Please design a housing for the main switch of a battery-powered actuator. It stands on a metal block at the actuator's tail, and the crew presses the switch from above.

Take as datum the axis of a wire-locking M4 set screw in the block's top face, x forward. A key must still reach that screw with the box fitted. The block offers M3 threads at x = 2, y = ±13. It ends at x = 8, and beyond that the space below is open for the switch's leads. The sheet-metal sides of the actuator stand at least 28 mm from the centre line from x = -4 forward.

The rocker switch snaps into a 13 x 19.2 mm cut-out in a 2 mm panel. It reaches 20 mm below the panel's upper face, terminals included. Finger loads only, indoors. Eighteen a year.

Eighteen boxes don't pay for a mould, and deep screw wells beside a thin-walled cavity are easy in printed nylon powder. PA12 is also tough enough for the switch's snap barbs.

The switch needs 20 mm of depth, so the box is 24 mm high and the terminals stay 4 mm inside it. It is 32 mm long and 46 mm wide, which fits between the sides. The front part, over the open space, is hollow with 2 mm walls and no floor, so the leads drop straight out. Its roof is the 2 mm panel with the 13 x 19.2 mm cut-out.

The rear part stands on the block and stays solid. Two 7 mm wells sink the screw heads to a 3 mm floor, so short M3 screws do. Between them a 4.5 mm hole runs right through for the set screw and its key. The upright corners are rounded to 3 mm and the top edge is chamfered by 1 mm.

CAD program (FreeCAD, mm):

```python
"""Switch box. The set screw's axis, the brief's datum, stands at x = 37, y = 0 here; z = 0 is the block's top face."""

import FreeCAD as App
import Part
from FreeCAD import Vector

CLEAR = {3: 3.4, 4: 4.5}
TAIL_X = 21
BLOCK_HOLES = [(39, 13), (39, -13)]
BOX_X, BOX_L, BOX_W, BOX_H, BOX_WALL, ROCKER_X = 33, 32, 46, 24, 2, 54
ROCKER_CUT = (13, 19.2)  # standard cut-out of a 21 x 15 rocker
WIRE_IN = 20
GROOVE_AT = 4
WIRE_SCREW_IN = WIRE_IN - GROOVE_AT
BOX_FLOOR = 3  # under the screws' heads


def box_on_base(x, length, width, height):
    """A box centred on (x, 0), standing on z = 0."""
    return Part.makeBox(length, width, height, Vector(x - length / 2, -width / 2, 0))


box = box_on_base(BOX_X + BOX_L / 2, BOX_L, BOX_W, BOX_H)
box = box.makeFillet(3, [e for e in box.Edges if abs(e.CenterOfMass.z - BOX_H / 2) < 1e-4])
box = box.makeChamfer(1, [e for e in box.Edges if abs(e.CenterOfMass.z - BOX_H) < 1e-4])

cuts = [
    box_on_base(ROCKER_X, 2 * (BOX_X + BOX_L - BOX_WALL - ROCKER_X), BOX_W - 2 * BOX_WALL, BOX_H - BOX_WALL),
    box_on_base(ROCKER_X, *ROCKER_CUT, BOX_H),
]
for x, y in BLOCK_HOLES:
    cuts.append(Part.makeCylinder(CLEAR[3] / 2, BOX_H, Vector(x, y, 0)))
    cuts.append(Part.makeCylinder(3.5, BOX_H - BOX_FLOOR, Vector(x, y, BOX_FLOOR)))
# for the tail wire's set screw
cuts.append(Part.makeCylinder(CLEAR[4] / 2, BOX_H, Vector(TAIL_X + WIRE_SCREW_IN, 0, 0)))

for tool in cuts:
    box = box.cut(tool)

result = box.removeSplitter()
Part.show(result)
```
